Design the housing of a small dry compass that drops into a binocular's body. Heights are from the seat it stands on, a ring 28 mm inside and 30.4 mm outside.

The opening round it narrows to 34.4 mm at the top, and a folded lens frame passes at 9.1 mm. Inside go:

- a dial, 30.2 mm across and 1 mm thick, with a 3.6 mm centre hole;
- a steel pivot for a 1.2 mm hole, which needs 3 mm of grip and puts its point at 5.6 mm;
- a needle that sweeps a radius of 13.3 mm, on a cap that reaches from 4 to 6.5 mm;
- a clear window, 31.8 mm across and 1.8 mm thick, with a moulding stub about 2 mm wide on its rim.

The cap must not be able to lift more than 1 mm, and dust must stay out. Build rate is 200,000 a year.

A plain cup with all its features open to the top or bottom suits a simple two-plate mould, in ABS.

It is 34 mm across at the rim and 8.9 mm high, 0.2 mm below the lens frame. The bore is 30.4 mm at the floor, which centres the dial and leaves the needle 1.9 mm all round.

The floor is only 1.1 mm thick, so a 3.4 mm boss rises through the dial to 3 mm and gives the pivot its full grip. It stays 1 mm below the cap.

The window lies on a ledge at 7.1 mm. That leaves 0.6 mm over the cap, so the needle cannot leave its point. A 3 mm notch in the rim takes the window's stub. The notch stops at the ledge, so cement can seal the window all the way round.

CAD program (CadQuery, mm):

```python
"""Compass cup."""

from math import radians, tan
import cadquery as cq

DRAFT = 1
CUP_R = 17
CUP_BORE_R = 15.2
CUP_H = 8.9
CUP_FLOOR = 1.1
CUP_BOSS_D = 3.4
CUP_BOSS_H = 3
GLASS_R, GLASS_T = 15.9, 1.8  # it takes 100 N to bend the window onto the cap
NOTCH_W = 3
PIVOT_D = 1.2
STANDING = (True, True, False)


def lean(height, angle=DRAFT):
    return abs(height) * tan(radians(angle))


def turned(*points):
    """The solid of revolution of an outline of (r, z) points."""
    return cq.Workplane("XZ").polyline(points).close().revolve(360, (0, 0), (0, 1))


ledge_r, ledge_z, hole_r = GLASS_R + 0.1, CUP_H - GLASS_T, PIVOT_D / 2
part = turned((hole_r, 0), (CUP_R - lean(CUP_H), 0), (CUP_R, CUP_H), (ledge_r, CUP_H), (ledge_r, ledge_z), (CUP_BORE_R + lean(ledge_z), ledge_z),
              (CUP_BORE_R, CUP_FLOOR), (CUP_BOSS_D / 2, CUP_FLOOR), (CUP_BOSS_D / 2, CUP_BOSS_H), (hole_r, CUP_BOSS_H))
# The notch stops at the ledge, so that the window seals all round
notch = cq.Workplane("XY", origin=(0, -ledge_r, ledge_z)).box(NOTCH_W, NOTCH_W, GLASS_T, centered=STANDING)

result = part.cut(notch)
```
